A servo winds a 0.8 mm cord on this drum to close a robot's finger. The drum must slip on its hub when the cord pulls 170 N. Heights count from its lower face.

- Hub: a 7.92 mm seat. Under the drum lies a dry friction ring, 12 to 20 mm across.
- Above: a disc spring, 12.5 mm across and 0.59 mm high as fitted, presses with 293 N. Its washer stands at 7.19 mm.
- Cord: 26.3 mm of stroke within the servo's 270°, with some angle to spare for stretch. Two more turns always stay on.
- A fixed stop, 10.6 to 12.5 mm from the axis and up to 6.6 mm high, must catch the drum in the open position.
- Posts on two sides: inner faces 10.25 mm from the axis, tops at 4.1 mm.
- The next drum's axis is 25 mm away.
- 200 a year.

The stroke sets the radius: 26.3 mm at 6.5 mm is 232°, which leaves 38° for stretch. The washer at 7.19 mm less the spring's 0.59 mm gives a height of 6.6 mm.

It is turned from aluminium 6061-T6, then milled for the dog and drilled. Tumbling takes off edges that would cut the cord, and hard anodising gives the clutch a wearing face.

The groove is 3 mm wide, so three turns lie side by side. Its 19.6 mm rims pass the posts at 0.45 mm, less than the cord's thickness, and a slack cord can't slip out there.

A dog on the upper rim reaches 12 mm from the axis. It overlaps the stop by 1.4 mm, passes 0.5 mm above the posts and clears an equal dog on the next drum by 1 mm. At 1.1 N m it takes about 100 N, or 50 MPa at its root. The cord comes up through a 1.2 mm hole in the upper rim and is knotted there.

CAD program (CadQuery, mm):

```python
"""Spool. The cord comes up through a hole in the top rim and is knotted over it. The servo has 38 degrees to spare, in which the controller takes up stretch."""

import cadquery as cq

CORD_D = 0.8
SPOOL_R = 6.5
SPOOL_RIM = 19.6
SPOOL_H = 6.6
SPOOL_RIMS = (1, 2.6)
KNOT_HOLE = 1.2
HUB_D = 8
DOG_R, DOG_W, DOG_T, DOG_FILLET = 12, 3, 2, 1  # a dog on the top rim meets a stop with the digit open: the servo turns against it to set a slipped clutch back


def bore(place, d, depth):
    """A flat-bottomed hole's tool, down from a place."""
    return cq.Workplane("XY", origin=place).circle(d / 2).extrude(-depth)


def turned(profile):
    """A profile of (radius, z) turned about z."""
    return cq.Workplane("XZ").polyline(profile).close().revolve(360, (0, 0, 0), (0, 1, 0))


def spool_profile():
    """Up to the dog."""
    way, rim, floor, (low, high) = HUB_D / 2, SPOOL_RIM / 2, SPOOL_R - CORD_D / 2, SPOOL_RIMS
    return [(way, 0), (rim, 0), (rim, low), (floor, low), (floor, SPOOL_H - high), (rim, SPOOL_H - high), (rim, SPOOL_H - DOG_T), (way, SPOOL_H - DOG_T)]


KNOT = (0, -SPOOL_R - KNOT_HOLE / 2, SPOOL_H)

top_plane = cq.Workplane("XY", origin=(0, 0, SPOOL_H - DOG_T))
top = (
    top_plane.center(0, -DOG_R).rect(DOG_W, 2 * DOG_R).extrude(DOG_T)
    .intersect(top_plane.circle(DOG_R).extrude(DOG_T))
    .union(top_plane.circle(SPOOL_RIM / 2).extrude(DOG_T))
    # the two corners where the dog leaves the rim
    .edges("|Z")
    .edges(cq.selectors.BoxSelector((-DOG_W, -SPOOL_RIM / 2, 0), (DOG_W, -SPOOL_R, SPOOL_H)))
    .fillet(DOG_FILLET)
    .cut(bore((0, 0, SPOOL_H), HUB_D, SPOOL_H))
)

spool = (
    turned(spool_profile())
    .union(top)
    .cut(bore(KNOT, KNOT_HOLE, SPOOL_RIMS[1] + 1))
)

result = spool
```
